On a thread winder's 11.96 mm spindle, this pulley takes the drive from a leather belt, 20 x 2 mm. The belt comes from a 160 mm pulley at 300 rpm, and the spindle should turn at about 800 rpm with up to 0.8 N·m. To the left runs a loose pulley whose end is 52 mm across; a shifter pushes the belt from there onto this one. Measured from the loose pulley's face, the belt then runs between 4 and 26 mm, and a fixed collar stands at 59.8 mm. The spindle has a flat, 5.5 mm from its axis, centred at 48.2 mm. Belt pull is 100 N. Yearly need: 300.

The speed fixes the diameter: (160 + 2) × 300 / 810 − 2 = 58 mm. The belt must climb from 52, so the left edge has a 3 mm bevel that starts level with the loose pulley.

I turn it from cast iron bar, which at 300 a year needs no pattern and comes out nearly balanced. The 12 mm bore is reamed. The pulley is 59.2 long and nearly fills the space up to the collar. That length lets an M6 set screw go in 48 mm from the left end, over the spindle's flat and well outside the belt's track, so the belt never crosses a hole. The screw carries the torque on the flat.

Being solid, it weighs about 1.1 kg. That makes the spindle coast longer after the belt is thrown off, which I accept for the simple shape.

The part in CadQuery (millimetres):

```python
"""Fast pulley; z runs to the right from its left end, which stands 0.2 mm from the loose pulley's face."""

import cadquery as cq

EDGE = 0.5  # half the chamfer on the right edge
CLAMP_M = 6
SPINDLE_D = 12
FAST_D, FAST_L, FAST_SCREW = 58, 59.2, 48
RAMP_D = 52  # the loose pulley's end; from there the belt climbs this pulley's bevel

pulley = (
    cq.Workplane("XY")
    .circle(FAST_D / 2)
    .extrude(FAST_L)
    .faces("<Z")
    .edges()
    .chamfer((FAST_D - RAMP_D) / 2)
    .faces(">Z")
    .edges()
    .chamfer(2 * EDGE)
    .faces(">Z")
    .workplane()
    .hole(SPINDLE_D)
)

screw = cq.Workplane("YZ", origin=(0, 0, FAST_SCREW)).circle(CLAMP_M / 2).extrude(FAST_D)

result = pulley.cut(screw)
```
